- Connects three anodised housings of a submerged 400 V pump motor to earth. O-rings and oxide otherwise insulate them from each other.
- Each housing has a flat with an M4 thread. Along the motor these lie at 0, 22 and 203 mm, in one line and one plane.
- A serrated washer, 0.6 thick, goes on each flat under the part.
- Between the second and third screws a round tube, 140 in diameter, rises 0.5 mm above the flats.
- Wanted: less than 0.05 ohm from end to end, for years in brackish water, with the joints sealed over.
- 30 a year.

Copper would conduct better, but it would corrode the aluminium beside it in brackish water. Stainless 316 is good enough: 203 mm of 12 x 2 mm strip has 0.74 x 0.203/24 = 0.006 ohm, well below the 0.05 allowed.

It is a straight piece, laser-cut and passivated. The washers lift it 0.6 mm, so it passes the tube's 0.5 mm rise with 0.1 to spare and needs no joggle. At 2 mm thick it stays straight between the screws, and the serrations bite through the oxide when the screws are tightened.

The three holes are 4.5 mm, which takes up small errors in how the housings stack. The ends run 6 mm past the middles of the outer holes.

CAD program (build123d, mm):

```python
"""Bond strap. x = 0 lies midway between the outer screws; the first screw, the brief's 0, is at x = -101.5."""

from build123d import *

CLEARANCE = {3: 3.4, 4: 4.5, 5: 5.5, 6: 6.6, 8: 9, 10: 11, 12: 13}
CLAMP_T = 2
TUBE_START = 39
TUBE_END = 212
PUMP_RIM = 8
STRAP_W = 12
OIL_ROOM_Z = (5, 21)
STRAP_Z = (sum(OIL_ROOM_Z) / 2, TUBE_START - PUMP_RIM / 2, TUBE_END + PUMP_RIM / 2)


def make_strip(length, width, t, holes, middle=0):
    """A flat strip along x, with M4 clearance holes on y = 0."""
    with BuildPart() as strip:
        with BuildSketch():
            with Locations((0, middle)):
                RectangleRounded(length, width, 2)
            with Locations(*[(x, 0) for x in holes]):
                Circle(CLEARANCE[4] / 2, mode=Mode.SUBTRACT)
        extrude(amount=t)
    return strip.part


middle = (STRAP_Z[0] + STRAP_Z[-1]) / 2

result = make_strip(STRAP_Z[-1] - STRAP_Z[0] + STRAP_W, STRAP_W, CLAMP_T, [z - middle for z in STRAP_Z])
```
